Inside a hip drive, this gear passes torque from the first planetary stage to the second. It drives three planets of 27 teeth, module 0.5, whose centres lie on a radius of 11.25 mm. Taking the planets' lower face as zero, they reach up to 10 mm. The first stage's carrier plate lies from 10.3 to 12.8 mm, and the gear must turn with it. A washer between them has a 10.4 mm bore.

A 4.8 mm shaft runs through the centre, faster than the gear, and must not touch it. Peak torque is 7.15 N m, shared by the planets, in grease. The yearly need is 20,000.

The centre distance settles the teeth: 2 × 11.25 / 0.5 is 45 in all, less 27 leaves 18. On the 4.5 mm pitch radius, 7.15 N m makes 530 N at each planet. Over 10 mm of face the flanks see about 1,480 MPa, which only a hard surface bears, so the gear is hobbed from 16MnCr5, case-hardened and ground.

There is no room for a key or a flange, and none is needed. The same teeth simply run on through the carrier plate, to a total length of 12.8 mm, and are pressed into a toothed hole there. All 18 then share the torque, and the blank is one plain profile from end to end. The 10 mm tip diameter passes the washer.

The bore is 5.1 mm, which clears the shaft by 0.15 mm all round while the gear is centred, and leaves 1.3 mm of steel under the tooth roots. Only the teeth centre the gear, and with 0.08 mm of play in each mesh it can shift by some 0.07 mm when no torque holds it. That leaves 0.08 mm. A 4.9 mm bore would clear the centred shaft by only 0.05 mm, and the gear could touch it. A 0.2 mm chamfer breaks the bore's upper edge.

The model, in build123d:

```python
"""Second sun. The planets' lower face, zero in the text, lies at z = 10.8 here."""

import functools
import math
from build123d import *

NEEDLE_CAGE = (5, 8, 10)
MODULE = 0.5
SUN = 18
BACKLASH = 0.04
CARRIER_TOP = 10.5
THRUST_T = 0.2
END_PLAY = 0.05
SECOND_Z = CARRIER_TOP + THRUST_T + 2 * END_PLAY
WASHER_Z = SECOND_Z + NEEDLE_CAGE[2] + END_PLAY
FIRST_CARRIER_Z = WASHER_Z + THRUST_T + END_PLAY
FIRST_CARRIER_T = 2.5
FIRST_CARRIER_TOP = FIRST_CARRIER_Z + FIRST_CARRIER_T
SUN_BORE = 5.1  # clears the 4.8 shaft even when the gear shifts in its tooth play
ADD = Mode.ADD
CUT = Mode.SUBTRACT
CENTRE = [(0, 0)]


def sin(degrees):
    return math.sin(math.radians(degrees))


def cos(degrees):
    return math.cos(math.radians(degrees))


def tan(degrees):
    return math.tan(math.radians(degrees))


def polar(r, angle):
    return r * cos(angle), r * sin(angle)


def post(d, z0, z1, spots=CENTRE, draft=0, mode=ADD):
    """A round post at each spot of the open part, d across at z1 and wider by the draft toward z0."""
    wide, tall = d + 2 * abs(z1 - z0) * tan(draft), abs(z1 - z0)
    with Locations(*[(x, y, (z0 + z1) / 2) for x, y in spots]):
        if draft:
            Cone(*((wide / 2, d / 2) if z1 > z0 else (d / 2, wide / 2)), tall, mode=mode)
        else:
            Cylinder(d / 2, tall, mode=mode)


def hole(d, z0, z1, spots=CENTRE, draft=0):
    post(d, z0, z1, spots, draft, CUT)


@functools.cache
def gear_outline(teeth, addendum=1.0, dedendum=1.25, backlash=BACKLASH):
    """Involute teeth of 20 degrees, one of them on +X."""
    pitch = MODULE * teeth / 2
    base, root, tip = pitch * cos(20), pitch - dedendum * MODULE, pitch + addendum * MODULE
    involute = lambda r: math.tan(a := math.acos(min(1, base / r))) - a
    half = lambda r: math.degrees((math.pi * MODULE / 2 - backlash) / (2 * pitch) + involute(pitch) - involute(r))
    foot, step = max(root, base), 360 / teeth
    with BuildSketch() as outline:
        with BuildLine():
            for middle in (k * step for k in range(teeth)):
                for way in (-1, 1):
                    ThreePointArc(*[polar(r, middle + way * half(r)) for r in (foot, (foot + tip) / 2, tip)])
                    if foot > root:
                        Line(*[polar(r, middle + way * half(foot)) for r in (root, foot)])
                Line(polar(tip, middle - half(tip)), polar(tip, middle + half(tip)))
                Line(polar(root, middle + half(foot)), polar(root, middle + step - half(foot)))
        make_face()
    return outline.sketch


def teeth(outline, z0, z1, mode=ADD):
    extrude(Pos(0, 0, z0) * outline, z1 - z0, dir=(0, 0, 1), mode=mode)


SECOND_SUN = (SUN, SUN_BORE, SECOND_Z, FIRST_CARRIER_TOP)


def gear(count, bore, z0, z1):
    with BuildPart() as wheel:
        teeth(gear_outline(count), z0, z1)
        hole(bore, z0, z1)
        chamfer(wheel.edges().filter_by(lambda e: e.is_closed).sort_by(Axis.Z)[-1], 0.2)
    return wheel.part


result = gear(*SECOND_SUN)
```
